This piece spans 430 mm between two uprights and carries a dispenser's cross axis. From the middle of its front face, x along to the left and y down, it takes 15 x 390 mm rails at y ±44 (M3 every 40 mm, x −180 to 180); a NEMA 23 motor behind x −177; and an idler at x 177, whose boss, 12 mm wide and at x 171 to 191, comes through from behind, shifts 3 mm either way, and has M4 screws at x 180, y ±12.5 and an M3 jack screw 11 mm behind the face. Pulleys reach 6.5 mm behind the face, and the hub of the motor's, 16 mm across, 13 mm. A sensor has M3 screws at x 200, y −30.5 and −37.5, and a 3 mm lead that goes through to the back at y −43.5. The uprights bring M6 screws at y ±11 and ±52, and have reamed holes at ±32 for 5 mm dowels pressed into this piece. Covers lie on the edges, 129 mm apart, with M3 screws at x ±205 above, 4 mm behind the face, and ±140 below, in the middle of the thickness. The head twists it by 12 N m; the needle, 184 mm ahead of that face, may sag 0.1 mm. Yearly need: 300.

Twist governs, so thickness matters most. At 15 mm, with the belt channel allowed for, the angle at midspan is 12,000 x 107 / (26,000 x 106,000) = 0.00047 rad. The needle sags 0.09 mm; a 10 mm plate would let it sag about 0.3.

It is milled from 6061-T6 and anodised. Rail seats, belt channel and motor bore are cut from the front, which ties the belt's line to the rails.

The channel is 40 mm wide and 7.5 deep, 1 mm clear of the pulleys. The motor's pilot bore goes through and gives the pulley's hub its room. Two 3 mm pins beside each rail are the straight edge against which it is pushed while its screws are tightened.

The idler's slot is 26 mm long for its travel. A notch from the plate's end gives the jack screw its seat and lets a key in. M6 threads and dowel holes sit in the middle of the end faces.

The part in FreeCAD (millimetres):

```python
"""Beam plate, lying on its back with its front face at z = 0: UP here is forward in the machine, and FRONT is up."""

import FreeCAD as App
import Part
from FreeCAD import Vector

SHEET = 1.5
PLATE = 15  # thickness
PITCH = {3: 0.5, 4: 0.7, 5: 0.8, 6: 1, 8: 1.25}
CLEAR = {3: 3.4, 4: 4.5, 5: 5.5, 6: 6.6, 8: 9}
DOWEL = 5
DOWEL_IN = 9
SMALL_DOWEL = 3
SMALL_DOWEL_IN = 5.5
PRESS = 0.03
LEAD_IN = 0.3
COLUMN_IN = 215
TOP_Z = 545
BEAM_BOLTS, BEAM_DOWELS = (-52, -11, 11, 52), (-32, 32)  # from the beam's middle
BEAM_Z, BEAM_SEAT_Y = 413, 338
BEAM_HALF = (TOP_Z - BEAM_Z) / 2 - SHEET
BEAM_TOP_SCREW_X = 205
BEAM_TOP_SCREW_Y = BEAM_SEAT_Y + 4
BEAM_UNDER_SCREW_X = 140
RAIL_WIDTH, RAIL_PITCH, RAIL_HOLES = 15, 40, 10  # miniature profile rail 15
SPREAD, PULLEYS, MOTOR, SENSOR, DATUM = 44, 177, -1, 200, 140
CHANNEL_HALF, CHANNEL_DEEP = 20, 7.5
MOTOR_HOLES = 47.14
MOTOR_PILOT = 38.1
TENSION_BOSS = (-6, 14)
TENSION_W = 12
TENSION_PLAY = 3
TENSION_SCREWS, JACK_Z, JACK_SEAT, JACK_NOTCH = [(3, -12.5), (3, 12.5)], -11, 24, 10
SENSOR_SCREWS_Y = (-30.5, -37.5)
SENSOR_LEAD_Y = -43.5
UP = Vector(0, 0, 1)
RIGHT = Vector(1, 0, 0)
LEFT = Vector(-1, 0, 0)
BACK = Vector(0, 1, 0)
FRONT = Vector(0, -1, 0)
SIDES = (-1, 1)


def about(middle, size):
    return middle - size / 2, middle + size / 2


def both(half):
    return -half, half


def grid(middle, pitch):
    return [(x, y) for x in about(middle[0], pitch[0]) for y in about(middle[1], pitch[1])]


def on_z(z, spots):
    return [(x, y, z) for x, y in spots]


def block(x, y, z):
    return Part.makeBox(x[1] - x[0], y[1] - y[0], z[1] - z[0], Vector(x[0], y[0], z[0]))


def pocket(x, y, z, r):
    """A block with its upright edges rounded."""
    box = block(x, y, z)
    return box.makeFillet(r, [e for e in box.Edges if e.BoundBox.ZLength > 1])


def sunk(way, spots, profile):
    """Holes of a section (radius, depth) into a face that looks that way."""
    tools = []
    for spot in spots:
        for (r1, top), (r2, bottom) in zip(profile, profile[1:]):
            if bottom == top:
                continue
            start = Vector(*spot) - way * top
            if r1 == r2:
                tools.append(Part.makeCylinder(r1, bottom - top, start, way * -1))
            else:
                tools.append(Part.makeCone(r1, r2, bottom - top, start, way * -1))
    return tools


def drilled(way, spots, d, depth):
    return sunk(way, spots, [(d / 2, 0), (d / 2, depth)])


def tapped(way, spots, m, depth):
    """A blind thread, with the tap drill's hole under it."""
    core, floor = m - PITCH[m], depth + 2 * PITCH[m]
    return sunk(way, spots, [(m / 2, 0), (m / 2, depth), (core / 2, depth), (core / 2, floor), (0, floor + 0.3 * core)])


def tapped_through(way, spots, m, depth):
    return drilled(way, spots, m, depth)


def reamed(way, spots, d, depth):
    """A blind hole for a dowel, with its lead-in."""
    return sunk(way, spots, [(d / 2 + LEAD_IN, 0), (d / 2, LEAD_IN), (d / 2, depth), (0, depth + 0.3 * d)])


def dowel_seats(way, spots, d=DOWEL, depth=DOWEL_IN):
    """Blind press holes; a dowel stops 0.5 before the reaming ends."""
    return reamed(way, spots, d - PRESS, depth + 0.5)


def rail_holes():
    return [(k - (RAIL_HOLES - 1) / 2) * RAIL_PITCH for k in range(RAIL_HOLES)]


def rail_screws():
    return [(x, y) for x in rail_holes() for y in both(SPREAD)]


def datum_pins():
    """Each rail is pushed against two pins while its screws are tightened."""
    return grid((0, 0), (2 * DATUM, 2 * SPREAD - RAIL_WIDTH - SMALL_DOWEL))


def motor_screws():
    return grid((MOTOR * PULLEYS, 0), (MOTOR_HOLES, MOTOR_HOLES))


def past_idler(x):
    """Along the travel, x beyond the idler's axis toward the plate's end."""
    return -MOTOR * (PULLEYS + x)


def stage_seats(end):
    """What each rail plate has: belt channel, motor seat, tensioner slot, a notch for the jack screw at its end, the rails' datum pins, and the threads for rails and sensor."""
    motor, idler_way = MOTOR * PULLEYS, LEFT * MOTOR
    channel = sorted((motor + MOTOR * CHANNEL_HALF, past_idler(CHANNEL_HALF)))
    tools = [pocket(channel, both(CHANNEL_HALF), (-CHANNEL_DEEP, 0), 12)]
    tools += drilled(UP, [(motor, 0, 0)], MOTOR_PILOT + 0.1, PLATE)
    tools += tapped_through(UP, on_z(0, motor_screws()), 5, PLATE)
    slot = sorted(past_idler(x) for x in (TENSION_BOSS[0] - TENSION_PLAY, TENSION_BOSS[1] + TENSION_PLAY))
    tools.append(pocket(slot, both(TENSION_W / 2 + 0.1), (-PLATE, 0), 3.5))
    tools += tapped_through(UP, [(past_idler(x), y, 0) for x, y in TENSION_SCREWS], 4, PLATE)
    seat = past_idler(JACK_SEAT)
    notch = sorted((seat, end - MOTOR * JACK_NOTCH))
    tools.append(pocket(notch, both(JACK_NOTCH / 2), (-PLATE, 0), 2.2))
    tools += drilled(idler_way, [(seat, 0, JACK_Z)], CLEAR[3], JACK_SEAT - TENSION_BOSS[1] - TENSION_PLAY)
    tools += tapped(UP, on_z(0, rail_screws()), 3, 6)
    tools += dowel_seats(UP, on_z(0, datum_pins()), SMALL_DOWEL, SMALL_DOWEL_IN)
    tools += tapped(UP, [(SENSOR, y, 0) for y in SENSOR_SCREWS_Y], 3, 7)
    tools += drilled(UP, [(SENSOR, SENSOR_LEAD_Y, 0)], 4.5, PLATE)
    return tools


def beam_dowels(side):
    return [(side * COLUMN_IN, y, -PLATE / 2) for y in BEAM_DOWELS]


beam = block(both(COLUMN_IN), both(BEAM_HALF), (-PLATE, 0))
cuts = stage_seats(COLUMN_IN)
for side in SIDES:
    cuts += tapped(RIGHT * side, [(side * COLUMN_IN, y, -PLATE / 2) for y in BEAM_BOLTS], 6, 12)
    cuts += dowel_seats(RIGHT * side, beam_dowels(side))
cuts += tapped(FRONT, [(x, -BEAM_HALF, BEAM_SEAT_Y - BEAM_TOP_SCREW_Y) for x in both(BEAM_TOP_SCREW_X)], 3, 5.5)
cuts += tapped(BACK, [(x, BEAM_HALF, -PLATE / 2) for x in both(BEAM_UNDER_SCREW_X)], 3, 8)

result = beam.cut(cuts).removeSplitter()
Part.show(result)
```
